First gear of a servo's reduction, on the motor shaft. Heights are from the motor's front face.

- Shaft: 1.5 mm, with a flat 0.55 mm from its axis, from height 1.3 to the shaft's end at 4.0
- Mating wheel: brass, 50 teeth, module 0.3, 20°, profile shift -0.45, at 9 mm centres, height 2.6 to 3.8. It must turn five times slower.
- Torque 14.7 mN·m at stall; 16,000 rpm free, in both directions
- The motor is fitted with this part already on it, through an opening of 4.2 mm
- A fixed pilot ends at height 1.0, and a fixed roof lies at 4.3
- Greased; 30,000 a year

Five to one against 50 teeth makes it 10 teeth. That few would be undercut, so I shift the profile by +0.4. The tips then measure 3.84 mm and still pass the 4.2 mm opening.

At stall the teeth carry 14.7 / 1.5 = 9.8 N, light enough for brass, which is turned from bar and hobbed without hardening. The mesh needs only 1.2 mm, but I make the pinion 2.7 mm long to use the whole flat for drive and bonding. It stays 0.3 mm clear of pilot and roof.

The bore is broached to the shaft's D shape with 0.015 mm a side for retaining compound: the flat drives, the compound keeps the pinion on. A countersink at the lower end starts it on the shaft. About 0.48 mm of brass is left between the bore and the tooth roots.

CAD program (FreeCAD, mm):

```python
"""Motor pinion. z = 0 is its lower end, 1.3 above the motor's front face."""

import math
import FreeCAD as App
import Part
from FreeCAD import Vector

LEAD_IN = 0.3
MOTOR_PINION = (0.3, 10, 0.4, 0.02)
PRESSURE_ANGLE = 20
MOTOR_PINION_FACE = 2.7
EDGE = 0.1  # chamfers at the ends of the teeth
MOTOR_SHAFT_D = 1.5
MOTOR_FLAT, BOND_LINE = 0.55, 0.015  # the shaft's flat, from its axis; a side, for the pinion's retaining compound


def polar(radius, degrees):
    return Vector(radius * math.cos(math.radians(degrees)), radius * math.sin(math.radians(degrees)), 0)


def tip_d(gear):
    module, teeth, shift, _ = gear
    return module * (teeth + 2 + 2 * shift)


def root_d(gear):
    module, teeth, shift, _ = gear
    return module * (teeth - 2.5 + 2 * shift)


def flank(gear, inner_d, outer_d, angle=PRESSURE_ANGLE):
    """An involute flank as (radius, degrees from the tooth's middle), from the root outward."""
    module, teeth, shift, thinning = gear
    alpha = math.radians(angle)
    base = module * teeth / 2 * math.cos(alpha)
    half = (math.pi / 2 + 2 * shift * math.tan(alpha) - thinning / module) / teeth + math.tan(alpha) - alpha
    radii = [(inner_d + (outer_d - inner_d) * k / 5) / 2 for k in range(6)]
    rolls = [math.sqrt(max((r / base) ** 2 - 1, 0)) for r in radii]
    return [(r, math.degrees(half - t + math.atan(t))) for r, t in zip(radii, rolls)]


def spline(points):
    curve = Part.BSplineCurve()
    curve.interpolate(points)
    return curve.toShape()


def toothed(gear):
    """The outline of a spur gear, with a tooth on +x; its tips end just outside the blank."""
    side = flank(gear, root_d(gear), tip_d(gear) + 0.04)
    (root, root_half), (tip, tip_half), pitch = side[0], side[-1], 360 / gear[1]
    edges = []
    for middle in (k * pitch for k in range(gear[1])):
        edges.append(spline([polar(r, middle - a) for r, a in side]))
        edges.append(Part.Arc(*(polar(tip, middle + a) for a in (-tip_half, 0, tip_half))).toShape())
        edges.append(spline([polar(r, middle + a) for r, a in reversed(side)]))
        edges.append(Part.Arc(*(polar(root, middle + a) for a in (root_half, pitch / 2, pitch - root_half))).toShape())
    return Part.Face(Part.Wire(edges))


def half_section(points):
    """A turned piece's section from (diameter, z) corners."""
    corners = [Vector(d / 2, 0, z) for d, z in points]
    return Part.Face(Part.makePolygon(corners + corners[:1]))


def pinion_blank(gear, face):
    """(diameter, z) corners of a pinion's outside before hobbing, from z = 0 up."""
    tip = tip_d(gear)
    return [(tip - 2 * EDGE, 0), (tip, EDGE), (tip, face - EDGE), (tip - 2 * EDGE, face)]


def pinion(gear, face):
    """The motor pinion without its bore, which is cut later."""
    section = half_section(pinion_blank(gear, face) + [(0, face), (0, 0)])
    section.rotate(Vector(0, 0, 0), Vector(0, 0, 1), 180 / gear[1])  # the blank's seam falls between two teeth
    blank = section.revolve(Vector(0, 0, 0), Vector(0, 0, 1), 360)
    return blank.common(toothed(gear).extrude(Vector(0, 0, face)))


def motor_shaft(length, play=0):
    shaft = Part.makeCylinder(MOTOR_SHAFT_D / 2 + play, length)
    flat = Part.makeBox(MOTOR_SHAFT_D, MOTOR_SHAFT_D, length, Vector(MOTOR_FLAT + play, -MOTOR_SHAFT_D / 2, 0))
    return shaft.cut(flat)


part = pinion(MOTOR_PINION, MOTOR_PINION_FACE)
part = part.cut(motor_shaft(MOTOR_PINION_FACE, BOND_LINE))
part = part.cut(Part.makeCone(MOTOR_SHAFT_D / 2 + LEAD_IN, 0, MOTOR_SHAFT_D / 2 + LEAD_IN))

result = part.removeSplitter()
Part.show(result)
```
